Please design the panel that closes the rear of a wooden coin cabinet and keeps the box square while it is carried. The opening is 624 wide and 214 high between the inner faces. All round it runs a groove 4.2 wide and 6 deep, whose front wall is 14 mm ahead of the cabinet's rear edge. The panel has to go in from above, before the top is fitted.

Twenty-six trays are pushed home against its front face, and that face sets how their fronts line up. It must therefore be flat, with nothing standing forward of the groove's front wall. Nothing may project behind the cabinet. Rooms run from 35 to 65 % humidity, the coins must be kept from acid vapours, and sheet thickness varies by a few tenths. We build 50 cabinets a year.

Trays stop against this panel, so its front is one plain face, and all the fitting is done behind. It is 6 mm plywood, which hardly moves with humidity and braces the box once glued in on all sides. An acrylic sealer holds back its acids.

A rebate round the rear leaves a tongue 4 mm thick for the 4.2 groove. The router cuts it with zero on the table, under the flat face, so the tongue comes out to size whatever the sheet measures.

The panel is 635.6 by 225.8. Across the width it enters each groove by 5.8 of the 6 mm; in height it has 0.2 in all, so the top can close without standing on it. The full 6 mm thickness stays inside the opening, a little clear of the boards, and ends 8 mm short of the cabinet's rear edge.

The model, in FreeCAD:

```python
"""Back, lying flat and centred on the origin: its front face is on z = 0, its rear toward -z, and y runs up the cabinet."""

import FreeCAD as App
import Part
from FreeCAD import Vector

WIDTH = 660
HEIGHT = 250
BOARD = 18
FIT = 0.2  # room for glue
HOUSING = 6
BACK = 6
BACK_TONGUE = 4
INNER_W, INNER_H = WIDTH - 2 * BOARD, HEIGHT - 2 * BOARD
BACK_W, BACK_H = INNER_W + 2 * (HOUSING - FIT), INNER_H + 2 * HOUSING - FIT
width = BACK_W
height = BACK_H
thickness = BACK
tongue = BACK_TONGUE
lap = HOUSING

panel = Part.makeBox(width, height, tongue, Vector(-width / 2, -height / 2, -tongue))

field_width = width - 2 * (lap + FIT)
field_height = height - 2 * (lap + FIT)
field = Part.makeBox(
    field_width,
    field_height,
    thickness - tongue,
    Vector(-field_width / 2, -field_height / 2, -thickness),
)
panel = panel.fuse(field).removeSplitter()

result = panel
Part.show(result)
```
